We need the wing of an underwater glider, 60 a year; one shape must serve port and starboard. It turns slow sinking and rising into forward flight, at equal angles both ways.

Measure x forward from the seam of the body's fairings and y outward from the body's axis. The body is round, 150 mm in radius back to x = −75; from there its outline curves inward on a 1370 mm arc. Its wall holds six captive M4 nuts in pairs at x = −60, −145 and −230, each pair 7.7° above and below the wing's mid-plane, square to the skin.

The wing may reach y = 600 and must stay between x = −10 and −270. In flight the pair carries about 4 N. On deck, allow for a 50 N push at the tip. It lives in sea water and should weigh next to nothing there.

Lift is tiny, so handling and weight in water settle this part. Solid PA12 is close to sea water in density and needs no core or skin. Printing it from powder, span upright, needs no mould for 60 a year; it is then filled and painted.

The section is symmetric, since the wing works the same way diving and climbing, and so one shape fits both sides. It is 7% thick, with a chord of 222 mm at the root and 126 mm at the tip, y = 500. The trailing edge is left 1.2 mm thick so that it can be made.

A 50 N push at the tip gives 50 × 344 = 17 N·m at the root. The 15.5 mm thick section there has a modulus of about 4300 mm³, so it sees 4.0 MPa. The section swells over the last 9 to 13 mm into a 6 mm flange, 232 × 56 mm, whose inside follows the body's curve. Six countersunk M4 holes leave the flange smooth.

The part in CadQuery (millimetres):

```python
"""Wing."""

from math import asin, atan, cos, degrees, radians, sin, sqrt
import cadquery as cq

FORE = (1, 0, 0)
PORT = (0, 1, 0)
CLEARANCE = {2: 2.4, 2.5: 2.9, 3: 3.4, 4: 4.5, 5: 5.5, 6: 6.6}
SINK = 2.24  # ISO 10642 head across, in diameters


def sunk_clearance(at, along, size, depth, lead=1.5):
    """The cutter of a countersunk hole; it starts a little above its mouth, which may be curved."""
    r, sink = CLEARANCE[size] / 2, SINK * size
    rim = [(0, -lead / 2), (sink / 2 + lead / 2, -lead / 2), (r, sink / 2 - r), (r, depth), (0, depth)]
    cutter = cq.Workplane("XZ").polyline(rim).close().revolve(360, (0, 0), (0, 1))
    return cutter.val().moved(cq.Location(cq.Plane(origin=at, normal=along)))


def radial(angle):
    return cq.Vector(0, sin(radians(angle)), cos(radians(angle)))


def around(x, r, angle):
    return cq.Vector(x, 0, 0) + radial(angle) * r


BODY_R = 150
SEAM = 3  # groove between the fairings
AFT_BAND, AFT_ARC = -75, 1370
AFT_END = -300  # the ogive is drawn to a little behind the flange
WING_ROOT, WING_TIP = (-26, -248, BODY_R), (-116, -242, 500)  # leading edge, trailing edge, station
WING_THICK, TRAILING_EDGE = 0.07, 1.2
WING_BLEND = [(-14, 6), (3, 6), (5.5, 2.4), (9, 0.6), (14, 0)]  # height over y = 156, taken at x = 0, and swell of the section
FLANGE_X, FLANGE_H, FLANGE_T = (-253, -21), 56, 6
WING_SCREWS = (-60, -145, -230)
WING_SCREW_Z = 20


def on_skin(x, angle):
    """A point of the aft fairing's outside, and its normal."""
    slope = asin(max(AFT_BAND - x, 0) / AFT_ARC)
    return around(x, BODY_R - AFT_ARC * (1 - cos(slope)), angle), radial(angle) * cos(slope) - cq.Vector(sin(slope), 0, 0)


def aft_radius(x, depth):
    """Of the aft ogive, at a depth under the skin."""
    return BODY_R - AFT_ARC + sqrt((AFT_ARC - depth) ** 2 - (AFT_BAND - x) ** 2)


def aft_body(depth=0.0):
    """Ogive, a short cone and the straight band, at a depth under the skin."""
    seat_x = AFT_BAND - (AFT_ARC - depth) * sin(radians(1))
    mid_x = (AFT_END + seat_x) / 2
    return (
        cq.Workplane("XZ")
        .moveTo(AFT_END, 0)
        .lineTo(AFT_END, aft_radius(AFT_END, depth))
        .threePointArc((mid_x, aft_radius(mid_x, depth)), (seat_x, aft_radius(seat_x, depth)))
        .lineTo(AFT_BAND, BODY_R - depth)
        .lineTo(-SEAM / 2, BODY_R - depth)
        .lineTo(-SEAM / 2, 0)
        .close()
        .revolve(360, (0, 0), (1, 0))
    )


def wing_screw_seats(side):
    return [on_skin(x, side * (90 + up * degrees(asin(WING_SCREW_Z / BODY_R)))) for x in WING_SCREWS for up in (1, -1)]


def foil_half(share, thick):
    """Half the thickness of a NACA four-digit section, with a trailing edge that can be made."""
    naca = 0.2969 * sqrt(share) - 0.126 * share - 0.3516 * share**2 + 0.2843 * share**3 - 0.1036 * share**4
    return 5 * (thick - TRAILING_EDGE * 0.3) * naca + share * TRAILING_EDGE / 2


def foil(lead, trail, thick, plane):
    """A symmetric section on a plane whose X is the hull's."""
    upper = [(lead + (trail - lead) * (s := (k / 10) ** 2), foil_half(s, thick)) for k in range(11)]
    return cq.Workplane(plane).spline([*upper[:0:-1], *[(x, -t) for x, t in upper]]).close().val()


lean = atan((BODY_R - on_skin(WING_ROOT[1], 90)[0].y) / (WING_ROOT[0] - WING_ROOT[1]))
sweep_back = (WING_TIP[0] - WING_ROOT[0]) / (WING_TIP[2] - WING_ROOT[2])
chord = WING_ROOT[0] - WING_ROOT[1]
sections = [
    foil(
        WING_ROOT[0] + sweep_back * max(high, FLANGE_T) + swell / 2,
        WING_ROOT[1],
        WING_THICK * chord + 2 * swell,
        cq.Plane(
            origin=(0, BODY_R + FLANGE_T + high, 0),
            xDir=(cos(lean), sin(lean), 0),
            normal=(-sin(lean), cos(lean), 0),
        ),
    )
    for high, swell in WING_BLEND
]
tip = foil(
    *WING_TIP[:2],
    WING_THICK * (WING_TIP[0] - WING_TIP[1]),
    cq.Plane(origin=(0, WING_TIP[2], 0), xDir=FORE, normal=PORT),
)
blade = cq.Workplane(obj=cq.Solid.makeLoft([*sections, tip], True))

part = (
    cq.Workplane("XZ")
    .center(sum(FLANGE_X) / 2, 0)
    .rect(FLANGE_X[1] - FLANGE_X[0], FLANGE_H)
    .extrude(-2 * BODY_R)
    .edges("|Y")
    .fillet(3)
    .intersect(aft_body(-FLANGE_T))
    .union(blade)
    .cut(aft_body())
)
for p, n in wing_screw_seats(1):
    part = part.cut(cq.Workplane(obj=sunk_clearance(p + n * FLANGE_T, n * -1, 4, FLANGE_T + 1)))

result = part
```
